- Side wall of the tower that carries a driverless forklift's mast; 24 a year, indoors.
- Datum: y from the bulkhead's back face toward the forks, z from the floor.
- The front edge meets the bulkhead at y = 0. The outer face lies 400 mm from the vehicle's centre.
- It stands on cross beams whose tops are at z = 390. The rear beam fills y 160 to 260, z 190 to 390.
- A mast channel is fixed along the inner face: y 294 to 430, z 135 to 1,390.
- A lid lies on top at z = 1,400, with M6 screws at y = 50, 215 and 380. A rear cover lies at y = 430, with M6 screws at z = 1,100 and 1,350.
- A scanner cable passes at y = 210, z = 486, in a bush for a 30 mm hole.
- Moving shoes pass behind at y = 460; keep 25 mm clear.
- With both pallets on the forks, the mast rollers push on each side wall with 7.6 kN forward and 7.6 kN back, 690 mm apart, the upper one as high as z = 1,305.

The wall has to hold the mast channel along nearly its whole length and still stand on the beams. So the plate rests on the beam tops at z = 390, then steps down behind the rear beam to z = 140. One flat S355 blank does this, laser cut and welded in.

The rollers' couple is 7.6 kN × 690 mm = 5.2 kN m. In the full section of 430 × 12 mm that is about 14 MPa, so strength does not set the thickness. The edges do: lid and rear cover screw straight into them, and 12 mm leaves 3 mm of steel on each side of an M6 thread. That saves separate screw lugs. The five threads are blind, 14 mm deep.

The back edge at y = 430 leaves the passing shoes 30 mm. The cable hole is 30 mm for its bush.

The part in CadQuery (millimetres):

```python
"""Tower side."""

import cadquery as cq

PITCH = {3: 0.5, 4: 0.7, 5: 0.8, 6: 1, 8: 1.25, 10: 1.5, 12: 1.75, 16: 2}
M6_THREAD = 14
TOWER_DEEP = 430
TOWER_TOP = 1400
TOWER_T = 12
WAY_HOLE = 30
SCANNER_WAY_Z = 486
REAR_COVER_Z = 1060
BEAM_Z = 190
BEAM_TOP = 390
REAR_BEAM_Y = 160
REAR_BEAM_W = 100
BEAM_BACK = REAR_BEAM_Y + REAR_BEAM_W
BRACE_Y = (40, 380)
SIDE_SCANNER = (875, sum(BRACE_Y) / 2)
CHANNEL_Z = (135, 1390)


def blind(places, d, depth):
    """A blind tapped hole, with the drill's run-on and point under it."""
    core, drilled = d - PITCH[d], depth + d / 2
    hole = (
        cq.Workplane("XZ")
        .polyline([
            (0, 0),
            (d / 2, 0),
            (d / 2, -depth),
            (core / 2, -depth),
            (core / 2, -drilled),
            (0, -drilled - 0.3 * core),
        ])
        .close()
        .revolve(360, (0, 0), (0, 1))
        .val()
    )
    return places.eachpoint(lambda loc: hole.moved(loc), True)


LID_Y = (50, 215, 380)
REAR_SCREW_Z = (REAR_COVER_Z + 40, TOWER_TOP - 50)

top_holes = cq.Workplane("XY", origin=(0, 0, TOWER_TOP)).pushPoints([(0, y) for y in LID_Y])
rear_holes = cq.Workplane("ZX", origin=(0, TOWER_DEEP, 0)).pushPoints([(z, 0) for z in REAR_SCREW_Z])

plate = (
    cq.Workplane("YZ")
    .moveTo(0, BEAM_TOP)
    .lineTo(BEAM_BACK, BEAM_TOP)
    .lineTo(BEAM_BACK, BEAM_Z + 10)
    .lineTo(300, CHANNEL_Z[0] + 5)
    .lineTo(TOWER_DEEP - 10, CHANNEL_Z[0] + 5)
    .tangentArcPoint((TOWER_DEEP, CHANNEL_Z[0] + 15), relative=False)
    .lineTo(TOWER_DEEP, TOWER_TOP)
    .lineTo(0, TOWER_TOP)
    .close()
    .moveTo(SIDE_SCANNER[1], SCANNER_WAY_Z)
    .circle(WAY_HOLE / 2)  # for the side scanner's cable
    .extrude(TOWER_T / 2, both=True)
    .cut(blind(top_holes, 6, M6_THREAD))
    .cut(blind(rear_holes, 6, M6_THREAD))
)

result = plate
```
